Please design the plate that closes the robot's upper covers from below and carries them. It surrounds the welded steel chassis box. Datum: the robot's centre, x rearward, y right.
- Box outside: 744 × 444 mm, corners cut off by 69 mm each way. Its four walls are only tacked when this part goes on.
- Covers: 3 mm thick. Their outer foot line runs through (428, −270), (428, −100), (444, 291), (200, 279), (−90, 298), (−420, 287), (−420, −63), (−514, −331), (−90, −295), with corner radii of 40, 0, 62, 0, 0, 205, 0, 62, 0. On the flanks they stand up to 4 mm farther out.
- Cover screws, M4: (29, ±276), (319, −259), (411, −155), (422, 156), (−195, 279), (−452, −206), (−202, −287).
- Scanners drop in from above at (376, 226) and (−411, −261): heads 89 mm across, bodies 100 mm.

A leaning hand puts 100 N on a screw. 300 a year.

One flat ring of 3.04 mm S235 does it, laser-cut and welded to the box. The laser's accuracy gives it a second job: its inner edge follows the box with 0.15 mm of play, so it holds the tacked walls square while they are welded.

The outer edge lies 7 mm inside the covers' foot line, 4 mm from their inner faces and up to 8 mm on the flanks, so an uneven formed cover still goes on. Eight 5.5 mm holes give the M4 screws 0.75 mm all round for the same reason.

The scanner openings are 97 mm across. The 89 mm heads pass with 4 mm to spare, and the 100 mm bodies still cover the holes.

The farthest screw, at the front left, stands about 96 mm out from the box. There 100 N makes 9,600 N mm, or about 78 N/mm² over an 80 mm width of plate.

The part in CadQuery (millimetres):

```python
"""Soffit. z = 0 is its underside, which lies 211 mm above the floor; x and y are the robot's."""

import math
import cadquery as cq

WALL, DRAFT = 3, 3
LEAN = math.tan(math.radians(DRAFT))
HOOD_Z = 210
HOOD_X = 428
FAIRING_X = -420
HOOD_PLAN = [(HOOD_X, -270, 40), (HOOD_X, 270, 40), (-200, 306, 30), (-200, -306, 30)]
REAR_POD_PLAN = [(425, -200, 20), (444, 291, 62), (150, 276, 20), (150, -200, 20)]
FAIRING_PLAN = [(292, -256, 245), (292, 256, 245), (-90, 301, 1000), (FAIRING_X, 287, 205), (FAIRING_X, -287, 205), (-90, -301, 1000)]
FRONT_POD_PLAN = [(-60, -292, 20), (-60, -20, 20), (-405, -20, 20), (-514, -331, 62)]
BLOCK_SCREW = 14
SHEET_T = 3.04
BAY_X = 372
BAY_Y = 222
BAY_CORNER = 69
BAY_PLAN = [(sx * x, sy * y, 0) for sx, sy in ((1, 1), (-1, 1), (-1, -1), (1, -1)) for x, y in ((BAY_X, BAY_Y - BAY_CORNER), (BAY_X - BAY_CORNER, BAY_Y))[:: sx * sy]]
SOFFIT_Z, SOFFIT_INSET, SOFFIT_PLAY = 211, 7, 0.15
SOFFIT_PLAN = [HOOD_PLAN[0], (HOOD_X, -100, 0), REAR_POD_PLAN[1], (200, 279, 0), (-90, 298, 0), FAIRING_PLAN[3], (FAIRING_X, -63, 0), FRONT_POD_PLAN[3], (-90, -295, 0)]
SCANNER_R = 50
SCANNER_BACK = 54
SCANNER_STANDOFF = 50
SCANNER_XY = (BAY_X - BAY_CORNER / 2 + SCANNER_BACK / math.sqrt(2), BAY_Y - BAY_CORNER / 2 + SCANNER_BACK / math.sqrt(2))
UP = cq.Vector(0, 0, 1)
CLEAR = {3: 3.4, 4: 4.5, 5: 5.5, 6: 6.6, 8: 9}


def outline(corners, inset=0.0):
    """A closed wire from anticlockwise corners (u, v, radius), with its sides moved in by inset."""
    path = cq.Workplane("XY")
    for i, here in enumerate(corners):
        before, after = corners[i - 1], corners[(i + 1) % len(corners)]
        point = cq.Vector(*here[:2])
        come, go = (point - cq.Vector(*before[:2])).normalized(), (cq.Vector(*after[:2]) - point).normalized()
        turn = math.atan2(come.cross(go).z, come.dot(go))
        inward = UP.cross(come + go).normalized()
        point += inward * (inset / math.cos(turn / 2))
        radius = here[2] and here[2] - math.copysign(1, turn) * inset
        reach = radius * abs(math.tan(turn / 2))
        start, end = point - come * reach, point + go * reach
        path = path.lineTo(start.x, start.y) if i else path.moveTo(start.x, start.y)
        if radius:
            crown = point + inward * math.copysign(radius / math.cos(turn / 2) - radius, turn)
            path = path.threePointArc((crown.x, crown.y), (end.x, end.y))
    return path.close()


def block_at(plan, side, x=None, y=None):
    """The screw of a fixing block that stands on the soffit against the drafted cover's inside,
    on the side that starts at that corner of its plan."""
    a, b = cq.Vector(*plan[side][:2]), cq.Vector(*plan[(side + 1) % len(plan)][:2])
    out = (b - a).normalized().cross(UP)
    point = a + (b - a) * ((x - a.x) / (b.x - a.x) if y is None else (y - a.y) / (b.y - a.y))
    point -= out * ((SOFFIT_Z + SHEET_T - HOOD_Z) * LEAN + WALL + BLOCK_SCREW)
    return point.x, point.y


HOOD_BLOCKS = [block_at(HOOD_PLAN, 3, x=30), block_at(HOOD_PLAN, 3, x=320), block_at(HOOD_PLAN, 1, x=30), block_at(HOOD_PLAN, 0, y=-155), block_at(REAR_POD_PLAN, 0, y=155)]
FAIRING_BLOCKS = [block_at(FAIRING_PLAN, 2, x=-196), block_at(FRONT_POD_PLAN, 2, y=-200), block_at(FRONT_POD_PLAN, 3, x=-200)]
COVER_SCREWS = HOOD_BLOCKS + FAIRING_BLOCKS
SCANNERS_AT = [SCANNER_XY, tuple(-c - SCANNER_STANDOFF / math.sqrt(2) for c in SCANNER_XY)]

bay = outline(BAY_PLAN, -SOFFIT_PLAY).extrude(SHEET_T)  # it holds the tacked walls square while they are welded
scanner_holes = cq.Workplane("XY").pushPoints(SCANNERS_AT).circle(SCANNER_R - 1.5).extrude(SHEET_T)
screw_holes = cq.Workplane("XY").pushPoints(COVER_SCREWS).circle((CLEAR[4] + 1) / 2).extrude(SHEET_T)

soffit = outline(SOFFIT_PLAN, SOFFIT_INSET).extrude(SHEET_T).cut(bay).cut(scanner_holes).cut(screw_holes)

result = soffit
```
